Ten coils of one shape, wound in place, fill the teeth between the first and last of a twelve-tooth alternator. All twelve are in series, and neighbours are wound in opposite senses, since they face opposite magnet poles. Datum: stator axis and mid-height.

- Insulated tooth: 10.4 mm wide and 15.8 mm high, with 1.5 mm corners, free from 46.95 to 63.85 mm from the axis.
- Each tooth carries 0.163 mWb at 100 Hz and must give at least 1.34 V. More than 22 turns would choke the output.
- 25.6 A rms without pause; at most 9 W of copper loss at 150 °C, in oil mist.
- Height over the coil: 32 mm.
- Teeth stand at 30°. Some slots hold a 6 mm sleeve centred at 51.2 mm radius, and a 5.2 mm wide arm below z = -8.
- The conductor runs on to the next tooth uncut, between z = -8 and -6.
- 200,000 a year.

Each turn gives 4.44 x 100 x 0.163 mWb = 0.072 V, so the coil needs 19 to 22 turns. Twenty give 1.45 V.

The loss limit sets the copper. Two enamelled wires of 1.35 mm, wound together, give 2.86 mm². A coil takes about 1.3 m of the pair, or 0.012 Ω hot, and loses about 8 W. One wire would lose twice that. A single thick wire of equal area would strain its enamel more at the corners.

A needle winder lays the turns in five layers of 5, 5, 4, 4 and 2. The outline falls away towards the ring, where the slot is narrowest, and leaves about 6 mm between neighbouring coils. The height comes to 27.9 mm.

The crossover lies low in the slot at z = -6.8, its two wires side by side close to the rim. It therefore fits under a sleeve and over an arm in a slot that holds them.

The model, in build123d:

```python
"""Coil. One tooth's turns, and the crossover by which the same wires run on, uncut, into the next coil."""

from math import radians, tan
from build123d import *

POLES = 12
POLE_PITCH = 360 / POLES
SHEET, SHEETS = 0.5, 26
STACK = SHEET * SHEETS
POLE_R = 134.4 / 2  # runs inside the engine's magnet rotor
NECK_W = 8.5
WALL, SIDE_WALL, DRAFT = 0.8, 0.95, 0.6
PARTING, SKIN_TOP = -STACK / 2, STACK / 2 + WALL
NECK_WALL, NECK_CORNER = 1.4, 1.5  # under the coil
WIRE, WIRE_OVER_ENAMEL, WIRE_PITCH = 1.35, 1.42, 1.5
IN_HAND = 2
EYE_W, EYE_H, LAP_R = NECK_W + 2 * SIDE_WALL, STACK + 2 * NECK_WALL, 2.4
OUTER_TURNS = [(47.7, 0.8), (47.7, 2.1), (48.7, 3), (50, 3.8), (51.4, 4.5), (52.9, 5.1), (54.5, 5.35), (56, 5.35),
               (57.5, 5.35), (59, 5.35), (60.5, 5.35), (61.9, 4.6), (62.8, 3.4), (63.1, 2.1), (63.1, 0.8)]
CROSSOVER_R, CROSSOVER_Z, CROSSOVER_ANGLE = 50.4, -6.8, 15


def drafted_side(widest, top=SKIN_TOP):
    """A side of the insulator's skin in section: bottom, parting line, top."""
    return [(widest - tan(radians(DRAFT)) * abs(z - PARTING), z) for z in (-top, PARTING, top)]


def insulated_neck():
    """The section that a coil is wound on, rounded so that the wire bends gently."""
    bottom, _, top = drafted_side(EYE_W / 2, EYE_H / 2)
    with BuildSketch() as section:
        Polygon(bottom, top, *[(-y, z) for y, z in (top, bottom)], align=None)
        fillet(section.vertices(), NECK_CORNER)
    return section.sketch


def wound_turns():
    """The room that one tooth's turns fill, with the outer turns standing out of it."""
    turns = [(along, EYE_W / 2 + rise) for along, rise in OUTER_TURNS]
    with BuildSketch(Plane.YZ) as lap:
        RectangleRounded(EYE_W, EYE_H, LAP_R)
    with BuildPart() as room:
        with BuildSketch():
            Polygon((turns[0][0], NECK_W / 2), (turns[-1][0], NECK_W / 2), *reversed(turns), align=None)
            with Locations(turns):
                Circle(WIRE_OVER_ENAMEL / 2)
        sweep(path=lap.sketch.wire())
        with BuildSketch(Plane.YZ):
            add(insulated_neck())
        extrude(amount=POLE_R, mode=Mode.SUBTRACT)
    return room.part


turns = wound_turns()
with BuildPart() as coil:
    with BuildSketch(Plane.XZ.rotated((0, 0, -(POLE_PITCH + CROSSOVER_ANGLE) / 2))):
        with Locations((CROSSOVER_R, CROSSOVER_Z)), GridLocations(WIRE_PITCH, 0, IN_HAND, 1):
            Circle(WIRE / 2)
    revolve(axis=Axis.Z, revolution_arc=CROSSOVER_ANGLE)
    add(Rot(Z=-POLE_PITCH) * turns, mode=Mode.SUBTRACT)
    add(turns)

result = coil.part
```
